Tank and pump of a spraying drone stand off its round legs, 19.05 mm in diameter, and this piece bridges the gap; six are used per aircraft, 18,000 a year. From the leg's axis, the flat face to be carried lies 24 mm away with an M4 thread in its middle, and on the leg's far side a separate cap closes with two M3 screws, 16 mm to either side of the axis. The worst load is a quarter of 15 kg of full tank and battery in a 3 g landing, 110 N, acting almost along the leg. Pesticide and wash water reach it.

One moulding in glass-filled nylon serves both tank and pump.

It is half a shell round the leg, 25 mm outside and about 18 mm long, with a bed of 19.0 mm, slightly under the tube. Its face stops 0.25 mm short of the leg's middle plane, so the screws close on the tube before the ears meet. The ears hold brass inserts for the M3 screws.

A round post, 15 mm at its tip, reaches out to 24 mm. It is hollow from the leg's side, 9 mm wide, down to a 3 mm end with a 4.5 mm hole. The M4 screw is put in from there before the leg is laid in, and the leg then covers its head.

The load bends the post's root with 110 N x 11.5 mm = 1.3 N m, about 4 MPa.

CAD program (CadQuery, mm):

```python
"""Clamp saddle. Stands the tank or the pump plate off a leg; its screw lies hidden under the leg."""

import math
import cadquery as cq

DRAFT = 1  # on mouldings
CLEAR = {3: 3.4, 4: 4.5}  # clearance holes, ISO 273 medium
PINCH = 0.05  # by which a clamp is drawn into its tube
INSERT_L = {3: 5, 4: 8}
LEG_D = 19.05
SHELL_R, SLIT, EAR_X = 12.5, 0.25, 16
EAR_TOP = SLIT + INSERT_L[3]
SADDLE_H = 24


def tan(degrees):
    return math.tan(math.radians(degrees))


def post(d, root, tip, draft=DRAFT):
    """A boss or core pin along z, d across at its tip and wider at its root."""
    h = tip - root
    return cq.Workplane(obj=cq.Solid.makeCone(d / 2 + h * tan(draft), d / 2, h, cq.Vector(0, 0, root)))


def bar(length, width, root, tip, corner=0, draft=DRAFT):
    """A rib or pad standing along z, length by width at its tip and wider at its root."""
    more = (tip - root) * tan(draft)
    outline = cq.Sketch().rect(length + 2 * more, width + 2 * more)
    if corner:
        outline = outline.vertices().fillet(corner + more).reset()
    return cq.Workplane("XY", origin=(0, 0, root)).placeSketch(outline).extrude(tip - root, taper=draft)


def half_shell(length, radius=SHELL_R):
    """Half a collar for a leg that lies along y."""
    collar = cq.Workplane("XZ").circle(radius).extrude(length, both=True)
    return collar.intersect(bar(40, length, SLIT, radius + 1))


def leg_room():
    return cq.Workplane("XZ").circle((LEG_D - PINCH) / 2).extrude(60, both=True)


def ears():
    """Their tips meet those of the other half once the tube is gripped."""
    return bar(2 * EAR_X + 9, 9, SLIT, EAR_TOP, 4.4)


saddle = (
    half_shell(18)
    .union(ears())
    .union(post(15, 5, SADDLE_H))
    .cut(leg_room())
    .cut(post(9, 0, SADDLE_H - 3))
    .copyWorkplane(cq.Workplane("XY", origin=(0, 0, SADDLE_H)))
    .pushPoints([(0, 0)])
    .hole(CLEAR[4])
    .pushPoints([(EAR_X, 0), (-EAR_X, 0)])
    .hole(4)
)

result = saddle
```
